Three SMA bulkhead jacks have to stand at the tail of a quadcopter, on one piece that screws to the body. Measured from the middle of the roof's rear edge, the two whip jacks' outer faces are centred 4.5 mm forward, 11.5 mm to each side and 7.5 mm up, pointing aft, 53° above level and splayed 41° outward; the video jack's face is 4 mm forward, on the centre line and 8 mm up, pointing aft at 58°. The jacks have 6.35 mm threads and 8 mm hexagons behind the panel, their leads enter the body through a roof opening 6.5 to 17.5 mm forward and up to 20 mm wide, and the body offers two M3 threads 12 mm to each side and 7 mm down, in a tail recess 3.5 mm deep and 34.6 mm wide that reaches 11.8 mm down from the roof; the antennas weigh up to 16 g each and are jolted at about 130 m/s² in a landing, and we build 100 a year.

Three jacks at three different angles would take several set-ups on a mill. Sintered in PA12 the angles cost nothing, and the load is small: 0.016 kg at 130 m/s² is about 2 N.

Each jack gets a flat round face square to its own axis, with a 6.5 mm hole through a 2.5 mm wall. Behind the wall is a hexagonal pocket 8.3 mm across flats. It keeps the jack from turning while its nut or an antenna is tightened, so no spanner has to reach inside. The pockets open downward into a shallow trough over the roof's opening, where the leads pass.

A skirt 3.5 mm thick fills the recess in the tail and takes the two screws from behind. Their heads sink 1.7 mm into it and lie flush. The wedge-shaped body above rests on the roof, so the antennas' tipping load goes into the roof as well as the screws.

The model, in build123d:

```python
"""Antenna bracket. x points aft and z up; the middle of the roof's rear edge is at (BODY_X, 0, BODY_Z)."""

import math
from build123d import *

SIDES = (1, -1)
PLAY = 0.3
M3_CLEAR = 3.4
BODY_X = 91
BODY_Z = 14.5
BRACKET = [(71, 3), (82, 17), (BODY_X, 17)]  # one half of the antenna bracket
BRACKET_TOP, SKIRT_T, SKIRT_Z, SKIRT_SCREW, SKIRT_SEAT = 23, 3.5, 3, (12, 7.5), 1.8
SMA_HOLE = 6.5
SMA_AF = 8
SMA_WALL = 2.5
WHIP_ROOT = (86.5, 11.5, 22)
WHIP_SPLAY = 41
WHIP_RISE = 53
STEM_ROOT = (87, 0, 22.5)
STEM_RISE = 58
ADD, CUT = Mode.ADD, Mode.SUBTRACT


def around(r, count, start=0):
    return [(r * math.cos(a), r * math.sin(a)) for a in (math.radians(start + 360 * k / count) for k in range(count))]


def flipped(points, sx=1, sy=1):
    return [(sx * p[0], sy * p[1], *p[2:]) for p in points]


def both_sides(half):
    return half + flipped(half, sy=-1)[::-1]


def outline(points):
    """A face through (x, y) or (x, y, corner radius)."""
    if sum(a[0] * b[1] - a[1] * b[0] for a, b in zip(points, points[1:] + points[:1])) < 0:
        points = points[::-1]
    with BuildSketch() as sketch:
        Polygon(*[p[:2] for p in points], align=None)
        for x, y, radius in (p for p in points if len(p) == 3):
            fillet(sketch.vertices().sort_by_distance((x, y, 0))[0], radius)
    return sketch.sketch


def hexagon(across_flats):
    return outline(around(across_flats / math.sqrt(3), 6))


def prism(sketch, start, end, mode=ADD, plane=Plane.XY):
    """Extrudes a sketch, or an outline's points, between two offsets of a plane."""
    sketch = outline(sketch) if isinstance(sketch, list) else sketch
    extrude(plane.offset(start) * sketch, amount=end - start, dir=plane.z_dir, mode=mode)


def block(xs, ys, zs, mode=ADD):
    with Locations((min(xs), min(ys), min(zs))):
        Box(abs(xs[1] - xs[0]), abs(ys[1] - ys[0]), abs(zs[1] - zs[0]), align=Align.MIN, mode=mode)


def posts(points, d, start, end, mode=ADD, plane=Plane.XY):
    """Cylinders at the points of a plane, between two offsets of it."""
    with Locations(*[plane.location * Pos(x, y, (start + end) / 2) for x, y in points]):
        Cylinder(d / 2, abs(end - start), mode=mode)


def holes(points, d, start, end, plane=Plane.XY):
    posts(points, d, start, end, CUT, plane)


CENTRE = [(0, 0)]
ALONG_X = Plane.YZ  # points are (y, z), offsets are x


def antenna_frames():
    """The three bulkheads, z pointing out: right whip, left whip, video antenna."""
    whips = [Pos(WHIP_ROOT[0], side * WHIP_ROOT[1], WHIP_ROOT[2]) * Rot(0, 0, side * WHIP_SPLAY) * Rot(0, 90 - WHIP_RISE, 0) for side in SIDES]
    return whips + [Pos(*STEM_ROOT) * Rot(0, 90 - STEM_RISE, 0)]


skirt_x, half = BODY_X - SKIRT_T, BRACKET[-1][1]
crown = both_sides([(73, 2.5), (82.5, 14.5), (86, 14.5)])
screws = [(side * SKIRT_SCREW[0], SKIRT_SCREW[1]) for side in SIDES]
with BuildPart() as bracket:
    prism(both_sides(BRACKET), BODY_Z, BODY_Z + 2)
    loft([Pos(0, 0, BODY_Z + 2) * outline(both_sides(BRACKET)), Pos(0, 0, BRACKET_TOP + 3) * outline(crown)], ruled=True)
    for frame in antenna_frames():
        posts(CENTRE, 12.4, -11, 0, plane=Plane(frame))
    block((60, 100), (-30, 30), (0, BODY_Z), CUT)
    block((skirt_x, BODY_X), (-half, half), (SKIRT_Z, BODY_Z))
    for frame in antenna_frames():
        holes(CENTRE, 13, 0, 12, Plane(frame))
        holes(CENTRE, SMA_HOLE, -SMA_WALL, 0, Plane(frame))
        prism(hexagon(SMA_AF + PLAY), -20, -SMA_WALL, CUT, Plane(frame))  # keeps the jack from turning
    prism(both_sides([(76, 3), (80, 8), (85, 8)]), BODY_Z, BODY_Z + 3, CUT)
    holes(screws, M3_CLEAR, skirt_x, BODY_X, ALONG_X)
    holes(screws, 6.2, skirt_x + SKIRT_SEAT, BODY_X, ALONG_X)

result = bracket.part
```
